A ceiling arm turns about a vertical axis on a fixed iron base. This part stands on the base and ends the turn if the control fails. Heights are from the base's top face, as the arm is built upright.

- Base: two M12 tapped holes, 21 deep, 52 apart on a tangent line 142 mm from the axis
- The turning half carries a 20 mm pin at 142 mm radius. Its tip is 38 mm above the base, and the turning underside is at 58 mm
- At mid-travel the pin is diametrically opposite. It must pass freely to ±170° and be caught before ±174°
- A reducer case of 119 mm radius turns inside the stop
- Load: the drive's peak of 2,450 N·m, either way, without lasting bend. A full-speed runaway may ruin the part but must not break it off
- Indoor hall; 1,500 a year

The peak torque gives 2,450 / 0.142 = 17.3 kN on the pin. I mill one block from S235 flat bar, 32 x 76 x 55 mm: a post between two feet. Mild steel suits the runaway case, because it bends a long way before it breaks.

The post is 20 mm wide, so the 20 mm pin meets it at 172°. It ends 3 mm under the turning face, and the pin bears on its top 17 mm. Just above the 5.5 mm root fillets the lever is 21 mm. There 17.3 kN × 21 mm on a 32 x 20 section gives 170 MPa, below the 225 MPa yield of S235 at this thickness.

The feet are 20 mm thick, with 13.5 mm holes for M12 screws. An 18 mm screw head just fits between fillet and end. The inner face stands 126 mm from the axis, 7 mm clear of the reducer case.

CAD program (build123d, mm):

```python
"""J1 stop, for the arm's turn about its vertical axis. That axis is z, and the base's top face lies at z = 250 (DRUM_TOP)."""

from collections import namedtuple
from math import copysign, radians, sin, sqrt, tan
from build123d import *

X = (1, 0, 0)
Y = (0, 1, 0)
NX = (-1, 0, 0)
NZ = (0, 0, -1)
DRILL_POINT = 140
PITCH = {3: 0.5, 4: 0.7, 5: 0.8, 6: 1, 8: 1.25, 10: 1.5, 12: 1.75, 16: 2}
CLEAR = {3: 3.4, 4: 4.5, 5: 5.5, 6: 6.6, 8: 9, 10: 11, 12: 13.5, 16: 18}


def level(z):
    """The plane at height z; sketches on it read (x, y)."""
    return Plane.XY.offset(z)


def front(x):
    """The plane at x; sketches on it read (y, z)."""
    return Plane.YZ.offset(x)


def toward(way, at=(0, 0, 0), turn=0):
    """The place at a point whose z points that way."""
    across = Vector(Y if abs(way[0]) > 0.7 else X)
    return Plane(at, x_dir=Vector(way).cross(across).cross(Vector(way)), z_dir=way).location * Rot(0, 0, turn)


def four(u, v, centre=(0, 0)):
    return [(centre[0] + a * u, centre[1] + b * v) for a, b in ((1, -1), (1, 1), (-1, 1), (-1, -1))]


def on(plane, points):
    return [tuple(plane.from_local_coords(p)) for p in points]


def corners(points, radius):
    """The circles (u, v, r) that round an anticlockwise polygon; a third number is that corner's own radius."""
    circles = []
    for a, b, c in zip(points[-1:] + points[:-1], points, points[1:] + points[:1]):
        back, ahead = ((Vector(*p[:2]) - Vector(*b[:2])).normalized() for p in (a, c))
        r = b[2] if len(b) > 2 else radius
        centre = Vector(*b[:2]) + (back + ahead).normalized() * (r / sin(radians(back.get_angle(ahead)) / 2))
        circles.append((centre.X, centre.Y, copysign(r, ahead.cross(back).Z)))
    return circles


def belt(circles, grow=0):
    """The outline that runs anticlockwise round circles (u, v, r); a negative r is a hollow."""
    rounds = [(Vector(u, v), r + grow) for u, v, r in circles]
    normals = []
    for (a, ra), (b, rb) in zip(rounds, rounds[1:] + rounds[:1]):
        along, lean = (b - a).normalized(), (ra - rb) / (b - a).length
        normals.append(along * lean + Vector(along.Y, -along.X) * sqrt(1 - lean * lean))
    edges = []
    for k, ((a, ra), (b, rb)) in enumerate(zip(rounds, rounds[1:] + rounds[:1])):
        come, go = normals[k - 1], normals[k]
        edges += [Edge.make_tangent_arc(a + come * ra, Vector(-come.Y, come.X), a + go * ra), Edge.make_line(a + go * ra, b + go * rb)]
    return Face(Wire(edges))


def prism(plane, circles, start, end, grow=0):
    return Solid.extrude(plane(start) * belt(circles, grow), plane(end).origin - plane(start).origin)


def turned(profile, place=Location()):
    """A body of revolution from corners (r, z[, fillet radius])."""
    with BuildPart() as body:
        with BuildSketch(Plane.XZ) as section:
            Polygon(*[p[:2] for p in profile], align=None)
            for r, z, *radius in profile:
                if radius:
                    fillet(section.vertices().sort_by_distance((r, z))[0], radius[0])
        revolve(axis=Axis.Z)
    return body.part.transform_shape(Matrix(place.wrapped.Transformation())) if place != Location() else body.part


def block(x, y, z):
    return Solid.make_box(x[1] - x[0], y[1] - y[0], z[1] - z[0], Plane((x[0], y[0], z[0])))


Facing = namedtuple("Facing", "name way x y z")  # the box of stock that comes off
Pocket = namedtuple("Pocket", "name way plane circles floor top")
Ledge = namedtuple("Ledge", "name way plane circles floor top width")  # a flat round an island
Seat = namedtuple("Seat", "name way points d depth lead", defaults=[0])  # points on its floor; with a lead-in it is a fit
Bore = namedtuple("Bore", Seat._fields, defaults=[0])  # finishes a seat that was roughed from the other side
BackFace = namedtuple("BackFace", Pocket._fields)  # a flat under a wall, cut through a hole in its middle
Holes = namedtuple("Holes", "name way points d depth kind through pitch point", defaults=["drill", False, None, DRILL_POINT])  # points at the mouths


def drilling(holes):
    """The drill's diameter, and the depth to which it is full."""
    if holes.kind == "tap":
        pitch = holes.pitch or PITCH[holes.d]
        return holes.d - pitch, holes.depth + 2 * pitch
    return (round(holes.d) - 0.15, holes.depth + 0.6) if holes.kind == "ream" else (holes.d, holes.depth)


def cutters(feature):
    """The solids that a feature takes away."""
    if isinstance(feature, Facing):
        return [block(feature.x, feature.y, feature.z)]
    if isinstance(feature, (Pocket, BackFace)):
        return [prism(*feature[2:6])]
    if isinstance(feature, Ledge):
        return [prism(*feature[2:7]) - prism(*feature[2:6])]
    r, depth = feature.d / 2, feature.depth
    if isinstance(feature, (Seat, Bore)):
        profile = [(0, 0), (r, 0), *([(r, depth - feature.lead)] if feature.lead else []), (r + feature.lead, depth), (0, depth)]
    elif feature.through:
        profile = [(0, -depth), (r, -depth), (r, 0), (0, 0)]
    else:
        (drill, full), tapped = drilling(feature), feature.kind == "tap"
        tip = full + drill / 2 / tan(radians(feature.point / 2))
        profile = [(0, -tip), *([(drill / 2, -full), (drill / 2, -depth)] if tapped else []), (r, -depth if tapped else -full), (r, 0), (0, 0)]
    cutter = turned(profile)
    return [toward(feature.way, point) * cutter for point in feature.points]


def machine(*setups):
    """Cuts the features of each set-up from the part that is being built."""
    for setup in setups:
        for feature in setup:
            add(cutters(feature), mode=Mode.SUBTRACT, clean=False)


DRUM_TOP = 250
J1_STOP_R, J1_STOP_FOOT = 142, DRUM_TOP + 20
J1_STOP_SCREWS = [(-J1_STOP_R, y) for y in (-26, 26)]
TURRET_UNDER = 308
Milled = namedtuple("Milled", "x y z setups")
J1_STOP = Milled((-J1_STOP_R - 16, 16 - J1_STOP_R), (-38, 38), (DRUM_TOP, TURRET_UNDER - 3), [
    [Holes("screws", NZ, on(level(DRUM_TOP), J1_STOP_SCREWS), CLEAR[12], J1_STOP_FOOT - DRUM_TOP + 1, through=True)],
    *[[Pocket("flanks of the post", way, front, corners(four(20, 24, (y, J1_STOP_FOOT + 24)), 5.5), -J1_STOP_R - 0.5 * way[0], 16 * way[0] - J1_STOP_R) for y in (-30, 30)] for way in (X, NX)]])
piece = J1_STOP

with BuildPart() as part:
    add(block(piece.x, piece.y, piece.z))
    machine(*piece.setups)

result = part.part
```
